Two lines pull on the front of a child's padded belt. Their webbing feet would tear a single layer of cloth, so we want a reinforcement under them.

Measure from the belt's front centreline, with heights above the hip axis. The pulls start at ±22 mm, 90 mm high, and go up and outward, 30° from vertical as seen from the front. They also go forward, about 19° off the cloth. Each foot is 14 mm wide and runs 21 mm the opposite way, down and inward. Either line may reach 180 N.

The belt's closing flap, on which the patch lies, spans 33 to 134 mm in height. It ends in a rounded edge about 75 mm to the child's left. The flap is bent round the body every time that the belt is closed. Five belts a year.

Both feet go on one patch, so their outward pulls meet in the same cloth and only the sum reaches the belt. It is plain 1.5 mm fabric, cut flat and sewn round its edge, and it bends with the flap.

The feet reach from 68 to 94 mm in height. A patch 38 mm high, from 67 to 105 mm, holds them entirely.

It is 100 mm long, from 62 mm on the child's right to 38 mm on the left, which leaves about 37 mm of flap free at the closing end. Corners of 16 mm radius give the seam no sharp point to start a tear.

The edge is about 248 mm long. With both lines at 180 N its seam carries at most 360 / 248 = 1.5 N per millimetre on average, but more beside the feet. If 30 mm of seam took the whole pull of one foot, it would carry 180 / 30 = 6 N per millimetre, and thread and stitch must be chosen for that. The seam is also peeled: 180 × sin 19° = 59 N of each pull lifts the patch off the flap.

CAD program (build123d, mm):

```python
"""Front patch."""

import math
from build123d import *

BELT_T, BELT_HALF, BELT_FRONT, BELT_BACK, BELT_FRONT_R, BELT_BACK_R = 3, 77, -100, 46, 55, 36
FLAP_TURN = 52
UNDER_TURN = 50
PATCH_T, PATCH_L, PATCH_W, PATCH_Z = 1.5, 124, 38, 86
HOOK_T = 1


def rounded(corners):
    """A face through corners (x, y) or (x, y, radius)."""
    face = Face(Wire.make_polygon([c[:2] for c in corners]))
    for x, y, radius in (c for c in corners if len(c) > 2):
        face = face.fillet_2d(radius, [face.vertices().sort_by_distance((x, y, 0))[0]])
    return face if face.normal_at().Z > 0 else -face


def advance(at, radius, length):
    return at * Pos(0, radius) * Rot(0, 0, math.degrees(length / radius)) * Pos(0, -radius) if radius else at * Pos(length, 0)


def reaches(course):
    """Each straight and curve of a course: where it begins and ends along the course, its start and its signed radius."""
    at, s, found = course[0], 0, []
    for step in course[1:]:
        radius, length = (math.copysign(*step), step[0] * math.radians(abs(step[1]))) if isinstance(step, tuple) else (0, step)
        found.append((s, s + length, at, radius))
        at, s = advance(at, radius, length), s + length
    return found


def along(course, k, part=0):
    """The length of the course up to that part of its reach k."""
    s0, s1, _, _ = reaches(course)[k]
    return s0 + part * (s1 - s0)


def over(course, out):
    """The course of a layer that lies so far to the right."""
    return [course[0] * Pos(0, -out), *((step[0] + math.copysign(1, step[1]) * out, step[1]) if isinstance(step, tuple) else step for step in course[1:])]


def fanned(wire, middle, radius, reach):
    """An outline on a curve, carried along the curve's rays on to a plane at reach x radius from its centre."""
    spot = lambda p: Vector(reach * radius * math.tan((p.X - middle) / radius), radius * (1 - reach), p.Y)
    edges = []
    for edge in wire.order_edges():
        a, b = edge @ 0, edge @ 1
        square = edge.geom_type == GeomType.LINE and min(abs(a.X - b.X), abs(a.Y - b.Y)) < 1e-6
        edges.append(Edge.make_line(spot(a), spot(b)) if square else Edge.make_spline([spot(edge @ (k / 8)) for k in range(9)], parameters=list(range(9))))
    return Wire(edges)


def wrapped(pattern, course, thickness):
    """A flat pattern (x along the course, y up) laid along the course."""
    box, solids = pattern.bounding_box(), []
    for s0, s1, at, radius in reaches(course):
        if min(s1, box.max.X) - max(s0, box.min.X) < 1e-4:
            continue
        middle, high = (s0 + s1) / 2, box.size.Y + 2
        faces = (pattern & Face.make_rect(s1 - s0, high).translate((middle, box.center().Y, 0))).faces()
        if radius:
            section = Face.make_rect(thickness, high, Plane.YZ).translate((0, 0, box.center().Y))
            wall = Solid.revolve(section, 160, Axis((0, radius, 0), (0, 0, radius))).moved(advance(Location(), radius, -abs(radius) * math.radians(80)))
            fans = [Solid.make_loft([fanned(face.outer_wire(), middle, radius, reach) for reach in (0.2, 1.1 + thickness / abs(radius))], ruled=True) for face in faces]
            solids += [(wall & fan).solid().moved(advance(at, radius, middle - s0)) for fan in fans]
        else:
            solids += [Solid.extrude(face, (0, 0, thickness)).moved(at * Pos(-s0, thickness / 2) * Rot(90, 0, 0)) for face in faces]
    return solids[0].fuse(*solids[1:], tol=1e-4) if solids[1:] else solids[0]


BELT_FLAT = 2 * (BELT_HALF - BELT_FRONT_R)
BELT_SIDE = BELT_BACK - BELT_FRONT - BELT_FRONT_R - BELT_BACK_R
UNDER_R, FLAP_R = BELT_FRONT_R - BELT_T - HOOK_T, BELT_FRONT_R + BELT_T + HOOK_T
BELT = [advance(Pos(-BELT_FLAT / 2, BELT_FRONT), UNDER_R, -UNDER_R * math.radians(UNDER_TURN)), (UNDER_R, UNDER_TURN), BELT_FLAT, (BELT_FRONT_R, 90), BELT_SIDE,
        (BELT_BACK_R, 90), 2 * (BELT_HALF - BELT_BACK_R), (BELT_BACK_R, 90), BELT_SIDE + BELT_T + HOOK_T, (BELT_FRONT_R, 90), BELT_FLAT, (FLAP_R, FLAP_TURN)]
FLAP_REACH = 9
PATCH = over(BELT, (BELT_T + PATCH_T) / 2)


def patch_pattern(middle, length):
    return rounded([(middle + i * length / 2, PATCH_Z + j * PATCH_W / 2, PATCH_W / 2 - 3) for i, j in ((-1, -1), (1, -1), (1, 1), (-1, 1))])


def front_patch_pattern():
    return patch_pattern(along(PATCH, FLAP_REACH, 0.5) - 12, PATCH_L - 24)


with BuildPart() as patch:
    add(wrapped(front_patch_pattern(), PATCH, PATCH_T))

result = patch.part
```
